Job: hold the inner end of a quadcopter's tubular arm between two plates 27 mm apart. The same part serves all four corners; 8,000 a year.

Distances run outward along the arm from the frame centre, in mm.
- Tube: 16 h9 outside, 14.4 bore, anodised, starting at 53. Vertical cross holes: 3.0 at 59, 3.2 at 98.
- At 59, an M3 x 10 screw comes through each 2 mm plate. Both need a thread here, and their tips locate the tube.
- At 98, an M3 screw passes through both plates and the tube.
- At 47.5 stands a 6 mm post only 25 long, screwed from below.
- The lower plate has 2.8 mm holes at 66, 7.5 to each side.
- Three motor leads leave the tube inward.
- Load: 24.5 N upward at 290.
- Damp air. Tubes must slide in without fitting and come out in the field. Two mould slides at most.

The motor's lift puts about 4.7 N m into this joint, so the block takes 52 mm of tube. It is moulded in PA6-GF30 and parted at mid height, with slides along the tube. The box is cored from above and below to keep its walls thin.

A drafted bore would grip at one end only. The tube therefore runs between straight lands on a 16.1 mm circle, wide ones above and below so that the thin wall is not dented. The sleeve is slit on both sides over its outer 19 mm, and the screw at 98 closes these jaws.

At 59 the block has seats for flush brass inserts, so those screws clamp plate to brass and the nylon cannot creep under them. A 2 mm lug makes up the short post's height. Two 2.7 mm pilots place the block, and the inner face is flared for the leads.

The model, in build123d:

```python
"""Root block. x runs outward along the tube from the inner face."""

import math
from build123d import *

GAP = 27
INNER_R, MIDDLE_R, OUTER_R = 47.5, 59, 98  # screw stations along each arm
M3_CLEAR = 3.2
INSERT_D = 4
DRAFT = 1
EDGE_BREAK = 0.3
OVERLAP = 1  # how far one moulded feature runs into the next
CORNER = 1  # corner radius of the cored pockets
TIE_HOLE = 2.8
FLANK_AT = (66, 7.5)
TUBE_D = 16
TUBE_WALL = 0.8
TUBE_BORE = TUBE_D - 2 * TUBE_WALL
TUBE_START = 53
END_PLAY = 0.1
SADDLE_ARC, LAND_W, LAND_PLAY = 70, 4, 0.1  # the wide lands cradle the thin wall, so that the screw does not dent it
SOCKET_D, SOCKET_MOUTH, SOCKET_RAMP = TUBE_D + 0.2, TUBE_D + 1.2, 20  # at the floor, at the lead-in, and its angle
ROOT_START, BOX_L, BOX_W, BOX_CORNER, ROOT_WALL = 51, 23.5, 28, 2, 1.6
ROOT_L, SLEEVE_D = 54, 19.5
COLLAR_D, COLLAR_L = 21, 4
SLIT_START, SLIT_W = 35, 1  # as wide as the thinnest blade of a mould
INSERT_BOSS_D, POST_D, POST_X = 10, 5, 37
POST_CORE_D, POST_CORE_H = 2, 3.5
GUSSET_HALF, GUSSET_FLAT, GUSSET_L, RIB_T = 13.5, 4, 11, 1.8
LUG_T, LUG_TIP, LUG_TIP_R, LUG_ROOT_HALF = 2, 4, 3, 13
EXIT_FLARE = 1  # where the motor leads leave the inner face
PILOT_D, PILOT_L, PILOT_BOSS_D = TIE_HOLE - 0.1, 1.2, 4.5  # two pilots end inside the bottom plate's flank holes
STANDING, HANGING = (Align.CENTER, Align.CENTER, Align.MIN), (Align.CENTER, Align.CENTER, Align.MAX)


def outline(corners):
    """A face through corners (x, y, radius), each rounded by its radius."""
    points = [Vector(x, y) for x, y, _ in corners]
    if sum(a.cross(b).Z for a, b in zip(points, points[1:] + points[:1])) < 0:
        return outline(corners[::-1])
    edges, ends = [], []
    for k, (_, _, radius) in enumerate(corners):
        here = points[k]
        back, on = (points[k - 1] - here).normalized(), (points[(k + 1) % len(points)] - here).normalized()
        half = math.radians(back.get_angle(on)) / 2
        run = radius / math.tan(half)
        ends.append((here + back * run, here + on * run))
        if radius:
            crest = here + (back + on).normalized() * (radius / math.sin(half) - radius)
            edges.append(Edge.make_three_point_arc(ends[k][0], crest, ends[k][1]))
    edges += [Edge.make_line(a[1], b[0]) for a, b in zip(ends, ends[1:] + ends[:1])]
    return Face(Wire(edges))


def flipped(corners, sx=-1, sy=1):
    return [(sx * x, sy * y, r) for x, y, r in corners]


def about_x(half):
    return half + flipped(half, 1, -1)[::-1]


def slot(x, y, width, length, radius=CORNER):
    return [(x + a * width / 2, y + b * length / 2, radius) for a, b in ((-1, -1), (1, -1), (1, 1), (-1, 1))]


def pair(x, y):
    return [(-x, y), (x, y)]


def drafted(face, height, base=0):
    """A moulded wall: widest at the parting (z = base), drawn in toward its top."""
    return Pos(Z=base) * Solid.extrude_taper(face, (0, 0, height), DRAFT)


def core(face, top, depth):
    """What a mould's core leaves: widest at z = top, drawn in toward its floor."""
    return Solid.extrude_taper(face, (0, 0, depth), DRAFT).mirror(Plane.XY.offset(top / 2))


def socket(mouth, floor, way_end):
    """The room for a tube's end along x: lead-in, seat, shoulder and the way on for the motor leads."""
    rim, way, depth = SOCKET_MOUTH / 2, TUBE_BORE / 2, mouth - floor
    ramp = math.copysign((rim - way) / math.tan(math.radians(SOCKET_RAMP)), depth)
    with BuildPart() as room:
        with BuildSketch():
            Polygon((mouth, 0), (mouth, SOCKET_D / 2 + abs(depth) * math.tan(math.radians(DRAFT / 2))), (floor, SOCKET_D / 2), (floor, 0), align=None)
        revolve(axis=Axis.X)
        with BuildSketch(Plane.YZ.offset(floor)):
            with PolarLocations(0, 2):
                Polygon((0, 0), *pair(SLEEVE_D * math.tan(math.radians(SADDLE_ARC / 2)), SLEEVE_D)[::-1], align=None)
            Rectangle(SLEEVE_D, LAND_W)
            Circle((TUBE_D + LAND_PLAY) / 2, mode=Mode.SUBTRACT)
        extrude(amount=depth, mode=Mode.SUBTRACT)
        with BuildSketch():
            Polygon((mouth, 0), (mouth, rim), (mouth - ramp, way), (floor, way),
                    (way_end, way - abs(way_end - floor) * math.tan(math.radians(DRAFT))), (way_end, 0), align=None)
        revolve(axis=Axis.X)
    return room.part


def root_socket():
    """The wide lands take the arm's bending, and the ear screw draws the slit jaws shut on the tube."""
    return socket(ROOT_L, TUBE_START - ROOT_START - END_PLAY, EXIT_FLARE)


def root_slit(width):
    with BuildPart() as slit:
        with BuildSketch(Plane.XZ):
            flare = (ROOT_L - SLIT_START) * math.tan(math.radians(DRAFT / 2))
            Polygon((SLIT_START, -SLIT_W / 2), (ROOT_L, -SLIT_W / 2 - flare), (ROOT_L, SLIT_W / 2 + flare), (SLIT_START, SLIT_W / 2), align=None)
        extrude(amount=width / 2, both=True)
    return slit.part


half, middle_x, outer_x = GAP / 2, MIDDLE_R - ROOT_START, OUTER_R - ROOT_START
lean = half * math.tan(math.radians(DRAFT))
with BuildPart() as block:
    add(drafted(outline(slot(BOX_L / 2, 0, BOX_L, BOX_W, BOX_CORNER)), half))
    # cored from above and below, each side of the spine
    pocket_w = BOX_W / 2 - ROOT_WALL - lean - RIB_T / 2
    for side in (-1, 1):
        pocket = slot(BOX_L / 2, side * (RIB_T + pocket_w) / 2, BOX_L - 2 * (ROOT_WALL + lean), pocket_w)
        add(core(outline(pocket), half, half - RIB_T / 2), mode=Mode.SUBTRACT)
    # spine, post and the bosses of the screws
    spine = outer_x - BOX_L + OVERLAP
    add(drafted(outline(slot(outer_x - spine / 2, 0, spine, RIB_T + lean, 0)), half))
    for x, d in ((middle_x, INSERT_BOSS_D), (POST_X, POST_D), (outer_x, INSERT_BOSS_D)):
        with Locations((x, 0)):
            Cone(d / 2 + lean / 2, d / 2 - lean / 2, half, align=STANDING)
    with Locations((POST_X, 0, half)):
        Hole(POST_CORE_D / 2, POST_CORE_H)
    mirror(about=Plane.XY)
    # sleeve with its collar, and the side gussets
    top, wall_x = SLEEVE_D / 2, BOX_L - OVERLAP
    with BuildSketch():
        Polygon((OVERLAP, 0), (OVERLAP, top), (wall_x, top), (wall_x, COLLAR_D / 2), (BOX_L + COLLAR_L, top),
                (ROOT_L - EDGE_BREAK, top), (ROOT_L, top - EDGE_BREAK), (ROOT_L, 0), align=None)
    revolve(axis=Axis.X)
    with BuildSketch():
        add(outline(about_x([(wall_x, GUSSET_HALF, 0), (BOX_L + GUSSET_FLAT, GUSSET_HALF, BOX_CORNER), (BOX_L + GUSSET_L, top - OVERLAP, 0)])))
    extrude(amount=RIB_T / 2, both=True)
    # lug under the inner standoff
    with BuildSketch(Plane.XY.offset(-half)):
        lug_x = INNER_R - ROOT_START
        add(outline(about_x([(OVERLAP, LUG_ROOT_HALF, 0), (lug_x - LUG_TIP, LUG_TIP_R, LUG_TIP_R)])))
        with Locations((lug_x, 0)):
            Circle(M3_CLEAR / 2, mode=Mode.SUBTRACT)
    extrude(amount=LUG_T)
    # pilots, each on a boss
    with Locations([(FLANK_AT[0] - ROOT_START, side * FLANK_AT[1]) for side in (-1, 1)]):
        Cone(PILOT_BOSS_D / 2 - lean, PILOT_BOSS_D / 2, half, align=HANGING)
        Cylinder(PILOT_D / 2, half + PILOT_L, align=HANGING)
    chamfer(block.edges().group_by(Axis.Z)[0], EDGE_BREAK)
    # the tube's socket, its slits and the flared exit of the leads
    room = root_socket()
    add([room, root_slit(BOX_W)], mode=Mode.SUBTRACT)
    throat = room.faces().sort_by(Axis.X)[0].edge().radius
    with Locations(Plane.YZ):
        Cone(throat + EXIT_FLARE, throat, EXIT_FLARE, align=STANDING, mode=Mode.SUBTRACT)
    # seats of the two inserts, and the ear screw's way through both jaws
    for x, d in ((middle_x, INSERT_D), (outer_x, M3_CLEAR)):
        with Locations((x, 0)):
            Cylinder(d / 2, GAP, mode=Mode.SUBTRACT)
        rims = block.edges(Select.LAST).filter_by(GeomType.CIRCLE).filter_by(lambda e: math.isclose(e.radius, d / 2)).group_by(Axis.Z)
        chamfer(rims[0] + rims[-1], EDGE_BREAK)

result = block.part
```
